Three drive links push a balance trainer's standing plate about, and each ends in a rod end under the plate's carrier. This part joins the two. Datum: the carrier's underside, measured downward.

The carrier is 12 mm aluminium with an M16 x 1.5 thread through it. The rod end's ball is centred at 20 mm. It is 14 mm wide, with a 10 mm bore and flat faces about 13 mm across; its housing is 28 mm across and 10.5 mm thick, and tilts by up to 4 degrees. A pin comes up through the ball from below: a plain 10 mm shank, which goes 1.7 mm past the ball, then an M10 x 1 thread that ends 13 mm past it. It is tightened to 40 N m.

The link pushes and pulls with up to 3.5 kN, level, and reverses constantly. 30 a year.

A pin tightened to 40 N m, with a load that keeps reversing, wants a steel thread and not one in the aluminium carrier. So the boss is turned from free-cutting steel, with an M16 x 1.5 stud 11 mm long for the carrier and an M10 x 1 thread inside for the pin.

The ball's upper face lies at 13 mm. A collar 27 mm across fills the first 10 mm, and an 18 mm nose the last 3 mm. The nose backs the whole face of the ball and keeps the collar clear of the tilting housing.

The link tips the boss with 3,500 N x 20 mm = 70 N m. The collar braces it on the carrier, 12 mm from the axis, so the stud pulls with 5.8 kN: 83 MPa on its 70 mm². Two flats, 24 mm apart, take a spanner. The first 2 mm of the bore is plain, to centre the pin's shank.

The part in build123d (millimetres):

```python
"""Link boss. Screwed into the carrier from below, it gives the link pin a steel thread. The carrier's underside lies at z = 0, and +z points down."""

from build123d import *

FINE_PITCH = 1.5  # of the M16 thread
BOSS_D = 18
BOSS_H = 3
PIN_THREAD_D = 10
BOSS_THREAD_D, BOSS_THREAD_L, COLLAR_D, COLLAR_H, COLLAR_AF = 16, 11, 27, 10, 24
DOWN = (Align.CENTER, Align.CENTER, Align.MAX)
CUT = Mode.SUBTRACT


def holes(plane, spots, d, depth):
    """Holes that enter at the plane and run against its normal."""
    with Locations(plane), Locations(*spots):
        Cylinder(d / 2, depth, align=DOWN, mode=CUT)


def level(z):
    return Plane.XY.offset(z)


def rounded(corners, plane=Plane.XY):
    """A face from corners (x, y) or (x, y, radius)."""
    with BuildSketch(plane) as sketch:
        Polygon(*[c[:2] for c in corners], align=None)
        for c in corners:
            if len(c) > 2:
                fillet(sketch.vertices().sort_by_distance((c[0], c[1], 0))[0], c[2])
    return sketch.sketch


def half_section(corners):
    """The face that a turned piece is revolved from: (radius, z)."""
    return rounded(corners, Plane.XZ)


def stud(d, pitch, length, relief=None, top=0):
    """Corners of a threaded stud from its tip at z = -length to its relief under the shoulder at z = top."""
    core, end = d / 2 - 0.75 * pitch, top - (relief or 2 * pitch)
    return [(core, -length), (d / 2, -length + 0.75 * pitch), (d / 2, end), (core, end), (core, top)]


nose = COLLAR_H + BOSS_H
with BuildPart() as boss:
    revolve(half_section([(0, -BOSS_THREAD_L), *stud(BOSS_THREAD_D, FINE_PITCH, BOSS_THREAD_L), (COLLAR_D / 2, 0), (COLLAR_D / 2, COLLAR_H),
                          (BOSS_D / 2, COLLAR_H), (BOSS_D / 2, nose), (0, nose)]), Axis.Z)
    holes(level(nose), [(0, 0)], PIN_THREAD_D, nose + BOSS_THREAD_L)  # the mouth is bored H7 for the pin's shank
    Box(COLLAR_D, COLLAR_AF, 4 * BOSS_THREAD_L, mode=Mode.INTERSECT)

result = boss.part
```
